This part joins two folding propeller blades to a drone's motor. The number needed is 400 a year, four per drone.

- Datum: the motor's axis, at the top of its seat. The seat is 11 mm across, with two flats 8 mm apart that reach 2.5 mm down. An M5 stud rises 16 mm from it, and a self-locking nut 8 mm across flats clamps the part.
- The blade pivots are parallel to the axis, 17 mm to each side.
- Each blade root is 10 mm across and 4 mm thick. With two 1 mm washers and a wave washer, pressed from 0.9 to 0.5 mm, the stack is 6.5 mm high. The neck is 8 mm wide.
- The pivot screws have a 4.92 mm shoulder, 10.6 mm long. Their nuts must tighten on the shoulder without pinching the blade.
- Blades fold at least 120° each way and then meet a stop.
- At 7,500 rpm each blade pulls outward with 165 N, and lifts 5 N at 88 mm beyond its pivot.
- Salt spray.

Spin and lift both pass through the pivots, so I choose a one-piece forked bar, milled from aluminium 6061-T6 and anodised against salt. It is 46 x 11 x 10.5 mm.

Two 2 mm jaws leave the 6.5 mm gap for the blade stack. The outward pull gives 165 / (2 x 2 x 6) = 7 MPa beside the pivot holes. If the jaws had to bend separately under lift, they would see 5 x 88 / 8 = 55 MPa, about a fifth of yield.

The height of 10.5 mm is 0.1 mm less than the screw's shoulder, so the nut locks there and the fork stays free. The fork's floor lies 8 mm from the axis. The blade's neck meets its corner at about 126°, which makes the stop without another piece.

Underneath, a slot 8.1 mm wide and 1.5 mm deep fits over the seat's flats and takes the torque. Lead-ins of 0.3 mm help the stud and the pivot screws to enter.

The part in CadQuery (millimetres):

```python
"""Hub. The origin is on the motor's axis at the hub's underside, 1.5 mm below the top of the seat; z points up.

PROP_SEAT and HUB_Z are heights above the motor's foot.
"""

import cadquery as cq

PROP_SEAT = 31
SEAT_FLATS = 8
PIVOT_R = 17
HUB_Z, HUB_L, HUB_W, HUB_H, JAW, FORK_AT = 29.5, 46, 11, 10.5, 2, 8
HUB_KEY_W, HUB_KEY_H, HUB_BORE, LEAD_IN = SEAT_FLATS + 0.1, PROP_SEAT - HUB_Z, 5.1, 0.3
PIN_D = 5
UP = (True, True, False)

forks = (
    cq.Workplane("XY")
    .pushPoints([(s * (FORK_AT + HUB_L / 2), 0, JAW) for s in (-1, 1)])
    .box(HUB_L, HUB_W + 2, HUB_H - 2 * JAW, centered=UP)
)
key = cq.Workplane("XY").box(HUB_KEY_W, HUB_W + 2, HUB_KEY_H, centered=UP)

result = (
    cq.Workplane("XY")
    .slot2D(HUB_L, HUB_W)
    .extrude(HUB_H)
    .cut(forks)
    .cut(key)
    .faces(cq.selectors.NearestToPointSelector((0, 0, HUB_KEY_H)))
    .workplane(origin=(0, 0, HUB_KEY_H))
    .cskHole(HUB_BORE, HUB_BORE + 2 * LEAD_IN, 90)
    .faces(">Z")
    .workplane(origin=(0, 0, HUB_H))
    .rarray(2 * PIVOT_R, 1, 2, 1)
    .cskHole(PIN_D, PIN_D + 2 * LEAD_IN, 90)
)
```
